- Keeps a ball cage from creeping out of a small linear guide. One sits on each end of two rails: 12,000 a year.
- It lies on the rail's end face, 6.7 mm wide and 8 mm high.
- Datum: an M2 thread at half height, 4.2 mm from the rail's inner face.
- The cage's rib is 1.8 mm thick and centred 5 mm inboard of the thread.
- A fixed rail begins 5.8 mm inboard. It slides past and must never be touched.
- Outboard, a straight wall stands 2.5 mm from the thread. Floor and roof lie 4.5 mm below and 4 mm above it.
- The load is the push of a cage that has crept. With its balls it weighs only about 3 g, but the nine 4 mm balls are squeezed by 0.002 mm between the rails' tracks and must skid: about 60 N. Grease and damp air are present.

Twelve thousand flat pieces with one hole call for a compound die, which strikes hole and outline together. Stainless 304 strip, 0.8 mm thick, needs no plating. It must be ordered quarter-hard, with a proof stress of at least 500 MPa.

A crept cage pushes far harder than its 3 g suggest. The squeeze puts about 17 N on each of a ball's four contacts, so at a friction of 0.1 the nine balls skid at 9 × 4 × 17 × 0.1 = 61 N. That acts about 2.75 mm beyond the edge of the 4 mm screw head and bends the plate, 7 mm wide there, with 168 N mm, or 225 MPa. Soft 304 may yield at 210 MPa; quarter-hard strip has twice the strength needed.

The plate reaches 5.4 mm inboard of its screw. There it covers 1.3 mm of the cage's 1.8 mm rib and stays 0.4 mm clear of the fixed rail. A single screw would let it swing into that rail. Its other edge therefore lies 2.4 mm outboard, 0.1 mm from the wall, which keeps it square.

The height of 7 mm fits between floor and roof. The plate is symmetrical about the screw's level, so it turns over to fit either side and either end.

CAD program (FreeCAD, mm):

```python
"""Cage stop."""

import FreeCAD as App
import Part
from FreeCAD import Vector

CAGE_STOP_W = 7.8
CAGE_STOP_H = 7
CAGE_STOP_T = 0.8
CAGE_STOP_R = 0.8
CAGE_STOP_REACH = 5.4  # from its screw to the edge that covers 1.3 of the cage's rib; the far edge lies by the wall and keeps it square
CAGE_STOP_HOLE = 2.2

stop = Part.makeBox(CAGE_STOP_W, CAGE_STOP_H, CAGE_STOP_T, Vector(-CAGE_STOP_REACH, -CAGE_STOP_H / 2, 0))
corners = [e for e in stop.Edges if e.BoundBox.ZLength > CAGE_STOP_T / 2]
stop = stop.makeFillet(CAGE_STOP_R, corners)
stop = stop.cut(Part.makeCylinder(CAGE_STOP_HOLE / 2, CAGE_STOP_T))

result = stop
Part.show(result)
```
